The tray of a sample changer is turned through a toothed belt, and its motor needs a support on the base plate. The datum is the point on the plate under the motor's axis; the tray's axis is 84 mm away along +y.

- Motor: NEMA 17, 42.3 mm square and 40 mm long, shaft up, with a 22 mm pilot and M3 threads on a 31 mm square. Its mounting face is 59.5 mm above the plate.
- The motor's pulley starts 63.5 mm above the plate, and the belt's middle runs at 69.5 mm.
- The plate has M4 threads at (±49, ±14).
- The closed belt must be slipped on and then tensioned, with at least 2.5 mm of movement each way along y.
- The belt's two strands together pull with up to 50 N.
- Screws are reached from above only.
- 600 a year, indoors.

The motor hangs under a raised plate with its shaft up, so the support is a hat: a top, two legs and two feet turned outward, where a key reaches the screws from above. It is laser-cut from 1.5 mm steel, bent and zinc plated.

The legs stand 72 mm apart over their outsides and are 50 mm wide along y. The belt thus pulls them edgeways, in their stiff direction.

The feet are the weak section. The pull gives 50 x 69.5 = 3,475 N mm, or 62 N at each screw over their 28 mm spacing. At 13 mm from the leg, on half the foot's width, this makes about 86 MPa, below the steel's yield.

Slots of 4.5 x 10 mm in the feet let the whole bracket slide 3 mm each way to tension the belt. The pilot sits in a 22.3 mm hole, and the four motor holes are 3.4 mm.

CAD program (build123d, mm):

```python
"""Motor bracket."""

from math import dist, radians, tan
from build123d import *

FOOT_H = 9
CHASSIS_T = 1.5
DECK = FOOT_H + CHASSIS_T
TRAY_MOTOR_Z = 70
NEMA_HOLES = 31
NEMA_PILOT = 22
BRACKET_T = 1.5
MOTOR_BRACKET = (72, 50, 22)  # span, width, foot
MOTOR_BRACKET_SCREWS = [(x, y) for x in (-49, 49) for y in (-14, 14)]
ADD = Mode.ADD
CUT = Mode.SUBTRACT
UP = (0, 0, 1)
FRONT = (0, -1, 0)
REAR = (0, 1, 0)
RIGHT = (1, 0, 0)


def square_of(pitch):
    return [(x, y) for x in (-pitch / 2, pitch / 2) for y in (-pitch / 2, pitch / 2)]


def across(axis, level, u=0, v=0):
    """The plane square to an axis at a level; u and v are the other two coordinates, in their order."""
    if axis == "X":
        return Plane((level, u, v), x_dir=REAR, z_dir=RIGHT)
    return Plane((u, level, v), x_dir=RIGHT, z_dir=FRONT) if axis == "Y" else Plane((u, v, level))


def unit(axis):
    return Vector({"X": RIGHT, "Y": REAR, "Z": UP}[axis])


def rod(d, start, end, at=((0, 0),), axis="Z", mode=ADD):
    """Round bosses or holes from one level to another; a pair of diameters tapers them."""
    foot = (Align.CENTER, Align.CENTER, Align.MIN)
    with Locations(*[Location(Plane(across(axis, start, *p).origin, z_dir=unit(axis) * (end - start))) for p in at]):
        if isinstance(d, tuple):
            Cone(d[0] / 2, d[1] / 2, abs(end - start), align=foot, mode=mode)
        else:
            Cylinder(d / 2, abs(end - start), align=foot, mode=mode)


def oblong(plane, w, h, r):
    with BuildSketch(plane) as sketch:
        if r >= min(w, h) / 2 - 1e-6:
            SlotOverall(max(w, h), min(w, h), rotation=0 if w > h else 90)
        elif r > 0:
            RectangleRounded(w, h, r)
        else:
            Rectangle(w, h)
    return sketch.sketch


def pad(w, h, r, start, end, at=((0, 0),), axis="Z", draft=0, mode=ADD):
    """Rounded pads or pockets that narrow from start to end by the draft angle."""
    less = abs(end - start) * tan(radians(draft))
    for p in at:
        first = oblong(across(axis, start, *p), w, h, r)
        if draft:
            loft([first, oblong(across(axis, end, *p), w - 2 * less, h - 2 * less, r and r - less)], ruled=True, mode=mode)
        else:
            extrude(first, abs(end - start), dir=unit(axis) * (end - start), mode=mode)


def figure(plane, points):
    """A polygon; a third number rounds that corner."""
    with BuildSketch(plane) as sketch:
        Polygon(*[p[:2] for p in points], align=None)
        for p in points:
            if len(p) > 2:
                fillet(sketch.vertices().sort_by_distance((*p[:2], 0))[0], p[2])
    return sketch.sketch


def prism(points, start, end, axis="Z", mode=ADD):
    extrude(figure(across(axis, start), points), abs(end - start), dir=unit(axis) * (end - start), mode=mode)


def folded(line, t, start, end, axis):
    """Sheet of thickness t along a centre line with square bends of inside radius t."""
    ways = [((b[0] - a[0]) / dist(a, b), (b[1] - a[1]) / dist(a, b)) for a, b in zip(line, line[1:])]
    sides = {1: [], -1: []}
    for p, a, b in zip(line, ways[:1] + ways, ways + ways[-1:]):
        turn = round(a[0] * b[1] - a[1] * b[0])
        out = (-a[1] - b[1], a[0] + b[0]) if turn else (-a[1], a[0])
        for side, points in sides.items():
            points.append((p[0] + side * out[0] * t / 2, p[1] + side * out[1] * t / 2) + ((t if side == turn else 2 * t,) if turn else ()))
    prism(sides[1] + sides[-1][::-1], start, end, axis)


(span, w, foot), t, top = MOTOR_BRACKET, BRACKET_T, TRAY_MOTOR_Z - DECK
half = [(span / 2 + foot, t / 2), (span / 2 - t / 2, t / 2), (span / 2 - t / 2, top + t / 2)]
with BuildPart() as bracket:
    folded(half + [(-x, z) for x, z in half[::-1]], t, -w / 2, w / 2, "Y")
    rod(NEMA_PILOT + 0.3, top, top + t, mode=CUT)
    rod(3.4, top, top + t, square_of(NEMA_HOLES), mode=CUT)
    pad(4.5, 10, 2.25, 0, t, MOTOR_BRACKET_SCREWS, mode=CUT)  # slots to tension the belt

result = bracket.part
```
